An air piston drives two gears at once through this part. Zero is the shoulder of the piston shaft, on its axis; y points rearward.

- Piston shaft: shoulder 11 mm wide, then an M8 stud 27 long. It must also take a 2 mm lug and a 6.8 mm nut. A 3 mm spring pin at x -12 ties the lug to this part.
- Gears: module 1.5, 18 teeth, 20 degrees, 12 wide, axles at x ±66. They roll along this part from y -20 to y 16.
- An 8 mm fixed bar at x 34, parallel to y, keeps it from turning.
- Beside the cylinder it may run forward only in slots from x 41 to 56, down to z -7.

Load is 880 N along y, shared by both gears, for a million cycles between greasings. 400 a year.

The teeth must reach forward beside the cylinder, so the part becomes an H: two toothed legs, x 43 to 54, joined by a yoke. The pitch lines lie at 66 - 13.5 = 52.5 mm, teeth outward. Each leg is 53 mm long: 36 of rolling and 8.5 spare at each end.

Each row carries 440 N, about 80 MPa at the tooth root with 12 mm of face. The yoke is 16 mm deep, which still leaves stud for lug and nut. It is weakest at the 8.1 mm stud hole, where 3.9 mm of its thickness remains: 440 x 52.5 / 166 is about 140 MPa.

42CrMo4 bears this, and nitriding gives the teeth a hard skin with little distortion. The outline is milled from plate, then the teeth are cut.

The bar's hole is 8.5 mm, loose enough not to fight the piston's own guidance. The pin's hole is 3 mm.

The part in CadQuery (millimetres):

```python
"""Drive rack. The origin is the middle of the toothed legs, 2 mm ahead of the piston shaft's shoulder: y here is the brief's y plus 2."""

import math
import cadquery as cq

SLOT_H, SEAT_LAND = 32, 2  # the valve body's slot, a special size below the 50 of SEMI E21.1, and the metal between it and each seat
STROKE = SLOT_H + 2 * SEAT_LAND  # gate travel
PISTON_STROKE = 2 * STROKE
SHAFT_X = 66
BONNET_T = 18
GATE_GAP = 1
EYE_AT = 161
PISTON_T = 20
GLAND_Y = BONNET_T + PISTON_T + PISTON_STROKE
ROD_L = 96
ROD_SUNK = 4
BAR_X = 34
BAR_HOLE = 8.5
MODULE = 1.5
TEETH = 18
PRESSURE_ANGLE = 20
FACE = 12
GEAR_R = MODULE * TEETH / 2
STRAP_PITCH = 22
EYE_Y = EYE_AT - GATE_GAP
GEAR_Y = EYE_Y + STRAP_PITCH
RACK_L = 53
RACK_GAPS = 11
DRIVE_Y = GEAR_Y + STROKE / 2
DRIVE_X, LEG_X, LEG_R, YOKE_T, YOKE_HOLE = SHAFT_X - GEAR_R, 43, 4.5, 16, 8.1
YOKE_Y = GLAND_Y - ROD_SUNK + ROD_L
LUG_PIN_X = -12
LUG_PIN_D = 3


def symmetric(half):
    """An outline that is symmetric about y, from the corners (x, y) of its right half, in their order along it from the front crossing of the y axis to the rear one."""
    return cq.Workplane("XY").polyline(half + [(-x, y) for x, y in reversed(half)]).close()


def rack_gaps():
    """The gaps of a rack whose pitch line is at DRIVE_X, parallel to the y axis, and whose teeth point to +x."""
    slope, half = math.tan(math.radians(PRESSURE_ANGLE)), math.pi * MODULE / 4
    gap = (
        cq.Workplane("XY")
        .polyline([(x * MODULE, s * (half + x * MODULE * slope)) for x, s in ((-1.25, -1), (1, -1), (1, 1), (-1.25, 1))])
        .close()
        .extrude(FACE / 2, both=True)
        .edges("|Z and <X")
        .fillet(0.3 * MODULE)
        .val()
    )
    return (
        cq.Workplane("XY", origin=(DRIVE_X, 0, 0))
        .rarray(1, math.pi * MODULE, 1, RACK_GAPS)
        .eachpoint(lambda loc: gap.moved(loc))
    )


def drive_rack_body():
    front, tip = YOKE_Y - DRIVE_Y, DRIVE_X + MODULE
    yoke_corners = cq.selectors.BoxSelector((-LEG_X - 1, front - 1, -FACE), (LEG_X + 1, front + YOKE_T + 1, FACE))
    return (
        symmetric([(LEG_X, front), (LEG_X, -RACK_L / 2), (tip, -RACK_L / 2), (tip, RACK_L / 2), (LEG_X, RACK_L / 2), (LEG_X, front + YOKE_T)])
        .extrude(FACE / 2, both=True)
        .edges("|Z")
        .edges(yoke_corners)
        .fillet(LEG_R)
    )


gaps = rack_gaps()
rack = drive_rack_body().cut(gaps).cut(gaps.rotate((0, 0, 0), (0, 0, 1), 180))
for x, d in ((0, YOKE_HOLE), (BAR_X, BAR_HOLE), (LUG_PIN_X, LUG_PIN_D)):
    rack = rack.cut(cq.Workplane("XZ").moveTo(x, 0).circle(d / 2).extrude(RACK_L / 2, both=True))

result = rack
```
